Four of these, 1,200 a year, hold a 150 °C heating block 18.5 mm above a plate about 100 K cooler, and each may pass 2.5 W at most. Down from its top face the plate is 8.5 mm thick there, with a 5.2 mm hole, or at two of the posts a slot 6.2 mm long in which the post slides 0.3 mm as the block grows; a stainless M3 screw, tightened to 800 N, rises from below into the block's thread, and its washer holds a wave washer, 0.7 mm high when pressed, against the plate's underside. Allow 50 N down on any one post, for the 16 N of block and filled tubes and the push of the cover's seal; water and solvent may reach it, and spinning parts leave 9 mm of room round its axis.

Little heat may go down the post, yet it must hold the block firmly and still slide on the plate. It is turned from 7 mm stainless 303 bar, which conducts about a tenth as well as aluminium and stands a spill.

A 5 mm bore, 16 mm deep from the top, leaves a 1 mm wall of 18.8 mm². That wall passes 16 W/mK × 18.8e-6 m² × 100 K / 0.016 m = 1.9 W, and 800 + 50 N put 850 / 18.8 = 45 MPa on it. The stainless screw inside, 7.1 mm² and 27.7 mm long from block to washer, adds 16 W/mK × 7.1e-6 m² × 100 K / 0.0277 m = 0.4 W, so 2.3 W goes down at each post, within the 2.5 W. Below, the bore narrows to 3.2 mm to guide the screw, and the thicker metal makes the shoulder that stands on the plate.

The 5 mm spigot is 9.2 mm long: 8.5 mm of plate plus 0.7 mm for the wave washer. The screw's washer stops on the spigot's end. The screw clamps post and block tight, but only the spring and the load press the plate, so the post can slide.

The model, in CadQuery:

```python
"""Post. Its shoulder stands on z = 0, its spigot passes the plate; the thin wall is the thermal break."""

from math import radians, tan
import cadquery as cq

Z_BLOCK = 88
PLATE_T = 13.5
Z_PLATE = 56
Z_ISLAND = Z_PLATE + PLATE_T
POST_D = 7
POST_BORE = 3.2
POST_L, POST_HOLLOW, POST_SINK = Z_BLOCK - Z_ISLAND, (5, 16), (12, 5)  # diameters and depths
SPIGOT_D = 5
WAVE_ROOM = 0.7
SPIGOT_L = PLATE_T - POST_SINK[1] + WAVE_ROOM


def blind_hole(d, depth):
    """The room of a drilled hole that runs down from z = 0, with the drill's point."""
    return (
        cq.Workplane("XZ")
        .polyline([(0, 0), (d / 2, 0), (d / 2, -depth), (0, -depth - d / 2 / tan(radians(70)))])
        .close()
        .revolve(360, (0, 0), (0, 1))
    )


post = (
    cq.Workplane("XY")
    .circle(POST_D / 2)
    .extrude(POST_L)
    .faces("<Z")
    .workplane()
    .circle(SPIGOT_D / 2)
    .extrude(SPIGOT_L)
    .faces(">Z")
    .workplane()
    .hole(POST_BORE)
    .cut(blind_hole(*POST_HOLLOW).translate((0, 0, POST_L)))
)

result = post
```
